At the top of each upright of a crop sprayer, liquid from a hose has to reach a spray nozzle. This part makes the turn and closes the upright.

1. Upright: square steel tube, 15 mm outside and 12 mm inside. An M4 bolt crosses it 13 mm below its top, parallel to the hose fitting; another bolt, 28 mm below the top, must stay free.
2. Nozzle: G1/4 male thread, 10 mm long, pointing down on the upright's axis.
3. Hose fitting: the same thread, entering from the side, square to the axis and 14 mm above the tube's top.
4. Both seal on flat washers, 18 mm across.
5. Pressure: 3 bar in use, 4.1 at most; flow 1.2 L/min.
6. A branch may push the nozzle with 50 N, 73 mm above the tube's top.
7. Crop chemicals, sun and rain.

Allow for 200 a year.

Liquid comes in from the side and leaves at the top, so two bores that meet in a solid block are enough. Acetal takes water and threads well and doesn't rust. It must be a black, UV-stabilised grade, since plain acetal turns brittle in the sun. At 200 a year the head is turned from rod.

The body is 32 mm across and 42 mm high. Each port is tapped 11 mm deep for the 10 mm threads, and a 6 mm passage joins them. A flat milled 12.5 mm from the axis is 20 mm wide, enough for the 18 mm washer. The thinnest wall beside a thread is 3.4 mm, at the flat's edges, where 4.1 bar makes about 0.8 MPa.

Below, a solid spigot of 11.6 mm drops into the tube and plugs it. It is 25 mm long, which ends above the lower bolt. The cross hole is 4.5 mm.

The snag bends the spigot's root with 50 × 73 = 3,650 N mm. Over a modulus of 153 mm³ that is 24 MPa. At the cross hole about half the moment is left, but only a third of the modulus, 52 mm³, which makes some 34 MPa. Both are under acetal's strength of some 60 MPa.

CAD program (CadQuery, mm):

```python
"""Nozzle head. Plugs the mast and leads the liquid from its side port up to the nozzle."""

from math import radians, tan
import cadquery as cq

PIPE_THREAD = 13.157  # G1/4, ISO 228
PITCH = {3: 0.5, 4: 0.7, 5: 0.8, 6: 1, PIPE_THREAD: 1.337}
TAP_DRILL = {3: 2.5, 4: 3.3, 5: 4.2, 6: 5, PIPE_THREAD: 11.8}
CLEARANCE = {3: 3.4, 4: 4.5, 5: 5.5, 6: 6.6}
DRILL_POINT = 118
HEAD_DIAMETER, HEAD_HEIGHT, HEAD_SPIGOT, HEAD_SPIGOT_LENGTH = 32, 42, 11.6, 25
HEAD_INLET, HEAD_BOLT, HEAD_PASSAGE, HEAD_THREAD, HEAD_EDGE = 14, -13, 6, 11, 1
HEAD_FLAT = 12.5


def drilled_depth(size, thread):
    return round(thread + 3 * PITCH[size] + 0.5)


def drill_shape(diameter, depth):
    """A drilled hole from z = 0 down, with its point."""
    tip = depth + diameter / 2 / tan(radians(DRILL_POINT / 2))
    return (
        cq.Workplane("XZ")
        .polyline([(0, 0), (0, -tip), (diameter / 2, -depth), (diameter / 2, 0)])
        .close()
        .revolve(360, (0, 0), (0, 1))
    )


def tapped_hole(size, thread):
    """A blind tapped hole from z = 0 down."""
    return (
        cq.Workplane("XY")
        .circle(size / 2)
        .extrude(-thread)
        .union(drill_shape(TAP_DRILL[size], drilled_depth(size, thread)))
    )


head = (
    cq.Workplane("XY")
    .circle(HEAD_DIAMETER / 2)
    .extrude(HEAD_HEIGHT)
    .faces("<Z")
    .workplane()
    .circle(HEAD_SPIGOT / 2)
    .extrude(HEAD_SPIGOT_LENGTH)
    .faces("<Z or >Z")
    .edges()
    .chamfer(HEAD_EDGE)
)

# a flat for the inlet's sealing washer
head = head.cut(
    cq.Workplane("XY", origin=(0, HEAD_FLAT, 0))
    .box(HEAD_DIAMETER, HEAD_DIAMETER, HEAD_HEIGHT, centered=(True, False, False))
)

port = tapped_hole(PIPE_THREAD, HEAD_THREAD)
head = (
    head.cut(port.translate((0, 0, HEAD_HEIGHT)))
    .cut(port.rotate((0, 0, 0), (1, 0, 0), -90).translate((0, HEAD_FLAT, HEAD_INLET)))
    .cut(drill_shape(HEAD_PASSAGE, HEAD_HEIGHT - HEAD_INLET).translate((0, 0, HEAD_HEIGHT)))
    .cut(
        cq.Workplane("XZ", origin=(0, 0, HEAD_BOLT))
        .circle(CLEARANCE[4] / 2)
        .extrude(HEAD_DIAMETER, both=True)
    )
)

result = head
```
